Inside each hollow joint motor of a robot, a thin steel tube shields the cables from the spinning shaft. The tube is fixed to the arm at one end; this part steadies the other.
- Tube: Ø27 outside, Ø25 inside, sawn edge. It turns up to 152° each way, slowly compared with the motor, and ends 5.5 to 6.5 mm beyond the mounting plane.
- Mounting plane: the tops of three M4 pillars on a Ø83 circle, 120° apart.
- A 20 mm cable bundle leaves through the tube and twists there; no edge may chafe it.
- The motor's connector snaps in here too, 37.5 from the axis, 90° round from one pillar and 30° short of the next. Its body is 11.5 wide, 15 over the ears, and it catches behind a 3 mm wall.
- Everything must pass a Ø115 bore.
- 3,000 a year, in moulds without slides.

A tube that turns dry against its support, in thousands a year, points to moulded acetal: it slides on steel without grease and needs no separate bush. All openings run along the axis, so a plain two-part mould makes it.

The socket narrows from Ø27.55 to Ø27.25, so that the mould's core draws out; at its end the tube has about 0.4 mm of play. The entry is flared, because the tube is pushed in blind. It is 10.5 deep, so the tube's end stays 4 mm or more short of the bottom. There the bore narrows to a Ø24 mouth with a 3 mm radius. That is smaller than the tube's bore, so the cables touch the plastic and not the sawn edge. The mouth's inner edge, toward the tube, has a 1 mm radius, because the twisting cables would chafe on a square one. The two radii take about 4 mm of the mouth's length, so the hub stands 15 mm above the mounting plane, which gives them 4.5; a 14 mm hub would give only 3.5. The socket's core forms the inner radius, still without slides. It meets the opposite core inside the mouth, where no flash may be left.

Three arms, 9 wide and 3 thick, reach the pillars. The connector's catch fixes that thickness. A tab beside one arm frames its window with about 4 mm of material, and stays within 50 mm of the axis.

The part in CadQuery (millimetres):

```python
"""Tube guide."""

import math
import cadquery as cq

CLEAR = {3: 3.4, 4: 4.5, 5: 5.5, 6: 6.6, 10: 11}
LEAD_R = 37.5
PLUG_W = 11.5
PLUG_EARS = 15
TUBE_D = 27
MOUTH_D = 24
MOUTH_R = 3
MOUTH_INNER_R = 1  # on the mouth's edge toward the tube
GUIDE_PCD = 83
GUIDE_ARM = 9
GUIDE_T = 3
GUIDE_HUB = 32
GUIDE_RIM = 38
GUIDE_DEPTH = 10.5
MOULDED_PLAY = 0.25
GUIDE_TAB = (12, 47.5)  # half width and reach of the tab with the plug's window
CAST_FILLET = 2  # fillet at the hub's root


def tan(degrees):
    return math.tan(math.radians(degrees))


def polar(r, degrees):
    return r * math.cos(math.radians(degrees)), r * math.sin(math.radians(degrees))


def circle_of(pcd, count, start=0):
    return [polar(pcd / 2, start + 360 * k / count) for k in range(count)]


def turned(profile):
    """A body of revolution about z from (diameter, z) corners."""
    return (
        cq.Workplane("XZ")
        .polyline([(d / 2, z) for d, z in profile])
        .close()
        .revolve(360, (0, 0, 0), (0, 1, 0))
    )


def round_edge(body, d, radius):
    """Fillet the body's round edge of diameter d."""
    return body.edges("%CIRCLE").filter(lambda e: abs(e.radius() - d / 2) < 0.01).fillet(radius)


LEAD_AT = polar(LEAD_R, 90)
GUIDE_SCREWS = circle_of(GUIDE_PCD, 3)


def on_arm(k, along, across):
    """A point given along and across arm k."""
    c, s = polar(1, 120 * k)
    return along * c - across * s, along * s + across * c


def tube_guide_plate():
    """Three arms that lie on their posts at z = 0, and a tab for the motor's plug."""
    (half, reach), (x, y) = GUIDE_TAB, GUIDE_SCREWS[1]
    rim, end, w = GUIDE_RIM / 2, GUIDE_PCD / 2, GUIDE_ARM / 2

    # round between an arm's side and the rim: its centre, middle and end on the rim
    swing = math.degrees(math.asin((w + GUIDE_ARM) / (rim + GUIDE_ARM)))
    neck, out = polar(rim + GUIDE_ARM, swing)
    dx, dy = polar(GUIDE_ARM, swing / 2 - 135)
    bx, by = neck + dx, out + dy
    rx, ry = polar(rim, swing)

    # the tab's corners, and its slanted side toward the second screw
    corner = 3
    slant = math.degrees(math.atan2(reach - y, -half - x))
    cut = corner * tan(slant / 2)
    cx, cy = polar(cut, slant)
    ex, ey = polar(w, slant)

    return (
        cq.Workplane("XY")
        # first arm
        .moveTo(*on_arm(0, neck, -w))
        .lineTo(*on_arm(0, end, -w))
        .threePointArc(on_arm(0, end + w, 0), on_arm(0, end, w))
        .lineTo(*on_arm(0, neck, w))
        .threePointArc(on_arm(0, bx, by), on_arm(0, rx, ry))
        .threePointArc(polar(rim, 40), (half, math.sqrt(rim**2 - half**2)))
        # tab
        .lineTo(half, reach - corner)
        .tangentArcPoint((half - corner, reach), relative=False)
        .lineTo(-half + cut, reach)
        .tangentArcPoint((-half - cx, reach - cy), relative=False)
        .lineTo(x + ex, y + ey)
        # second arm
        .threePointArc(on_arm(1, end + w, 0), on_arm(1, end, w))
        .lineTo(*on_arm(1, neck, w))
        .threePointArc(on_arm(1, bx, by), on_arm(1, rx, ry))
        .threePointArc(polar(rim, 180), on_arm(2, rx, -ry))
        # third arm
        .threePointArc(on_arm(2, bx, -by), on_arm(2, neck, -w))
        .lineTo(*on_arm(2, end, -w))
        .threePointArc(on_arm(2, end + w, 0), on_arm(2, end, w))
        .lineTo(*on_arm(2, neck, w))
        .threePointArc(on_arm(2, bx, by), on_arm(2, rx, ry))
        .threePointArc(polar(rim, 300), on_arm(0, rx, -ry))
        .threePointArc(on_arm(0, bx, -by), on_arm(0, neck, -w))
        .close()
        .extrude(GUIDE_T, taper=1)
        # screws and the plug's window
        .pushPoints(GUIDE_SCREWS)
        .circle(CLEAR[4] / 2)
        .cutBlind(GUIDE_T)
        .pushPoints([LEAD_AT])
        .rect(PLUG_EARS + MOULDED_PLAY, PLUG_W + MOULDED_PLAY)
        .cutBlind(GUIDE_T)
    )


top = GUIDE_DEPTH + MOUTH_INNER_R + MOUTH_R + 0.5
root = GUIDE_HUB + 2 * (top - GUIDE_T) * tan(1)
bore = TUBE_D + MOULDED_PLAY

hub = turned([(0, GUIDE_T), (root, GUIDE_T), (GUIDE_HUB, top), (0, top)])
room = turned(
    [
        (0, 0),
        (bore + 2.3, 0),
        (bore + 0.3, 1),
        (bore, GUIDE_DEPTH),
        (MOUTH_D, GUIDE_DEPTH),
        (MOUTH_D + 0.2, top),
        (0, top),
    ]
)

guide = tube_guide_plate().union(hub).cut(room)
guide = round_edge(guide, root, CAST_FILLET)
guide = round_edge(guide, MOUTH_D + 0.2, MOUTH_R)
# the mouth's narrow end, where the cables leave the tube
guide = round_edge(guide, MOUTH_D, MOUTH_INNER_R)

result = guide
```
